The lid of a small wooden box needs a loop to lift it by, roomy enough for a finger. The whole box hangs from it when carried, 11 N in all.

Heights are from the lid's underside. The lid is 4.5 mm thick in the middle. It has two mortises, 35 mm apart between centres along the box, each 2.9 mm lengthwise by 4.6 mm across, with 1.25 mm corner radii. The loop drops in from above. A 1.5 mm cross pin then goes through each leg, lengthwise to the box, tight against the underside, and is glued.

The loop's top must stay below 41 mm. The space beneath the lid holds food, so don't reach down further than you need. We make 300 boxes a year, and the handle is what people touch most.

A steamed ash strip keeps its grain running round the loop, which a sawn arch would cut across. The section is 2.8 × 4.5 mm, 0.1 mm under the mortises for glue, with 1.2 mm edge radii that are kind to the finger.

Taken as a straight beam between the legs, it sees at most 11 × 35 / 4 = 96 N·mm. On the rounded section, of 4.7 mm³, that is 20 MPa, which is low for ash.

The corners bend to 15.5 mm on the centre line. That is 14.1 mm inside, or 5 thicknesses, a fair limit for steamed strip. A 25 mm crown joins them. The legs are parallel, so they drop into both mortises. A finger has 32 mm between the legs and 23 mm above the lid.

The legs reach 7 mm below the lid. That leaves 5.4 mm of wood under each 1.6 mm pin hole, so the pin can't tear out.

CAD program (CadQuery, mm):

```python
"""Handle. The lid's underside is at z = 0."""

from math import asin, cos, degrees, radians, sin
import cadquery as cq

LID_T = 4.5
HANDLE_SPAN, HANDLE_RISE, HANDLE_CORNER_R, HANDLE_CROWN_R = 35, 24.5, 15.5, 25
HANDLE_T, HANDLE_W, HANDLE_EDGE_R = 2.8, 4.5, 1.2
HANDLE_TAIL = 7
PIN_HOLE = 1.6
CROWN_ANGLE = degrees(asin((HANDLE_SPAN / 2 - HANDLE_CORNER_R) / (HANDLE_CROWN_R - HANDLE_CORNER_R)))
ARCH_H = HANDLE_CROWN_R - (HANDLE_CROWN_R - HANDLE_CORNER_R) * cos(radians(CROWN_ANGLE))
HANDLE_LEG = HANDLE_TAIL + LID_T + HANDLE_RISE - ARCH_H

# Where the corner bends meet the crown
crown_x = HANDLE_CROWN_R * sin(radians(CROWN_ANGLE))
crown_z = LID_T + HANDLE_RISE - HANDLE_CROWN_R * (1 - cos(radians(CROWN_ANGLE)))

foot = (HANDLE_SPAN / 2, -HANDLE_TAIL)
path = (
    cq.Workplane("XZ")
    .moveTo(*foot)
    .lineTo(foot[0], foot[1] + HANDLE_LEG)
    .tangentArcPoint((crown_x, crown_z), relative=False)
    .tangentArcPoint((-crown_x, crown_z), relative=False)
    .tangentArcPoint((-foot[0], foot[1] + HANDLE_LEG), relative=False)
    .lineTo(-foot[0], foot[1])
)

section = cq.Sketch().rect(HANDLE_T, HANDLE_W).vertices().fillet(HANDLE_EDGE_R)
handle = (
    cq.Workplane("XY", origin=(HANDLE_SPAN / 2, 0, -HANDLE_TAIL))
    .placeSketch(section)
    .sweep(path)
)

# One pin bore through both legs
pin_bore = (
    cq.Workplane("YZ", origin=(0, 0, -PIN_HOLE / 2))
    .circle(PIN_HOLE / 2)
    .extrude(HANDLE_SPAN, both=True)
)

result = handle.cut(pin_bore)
```
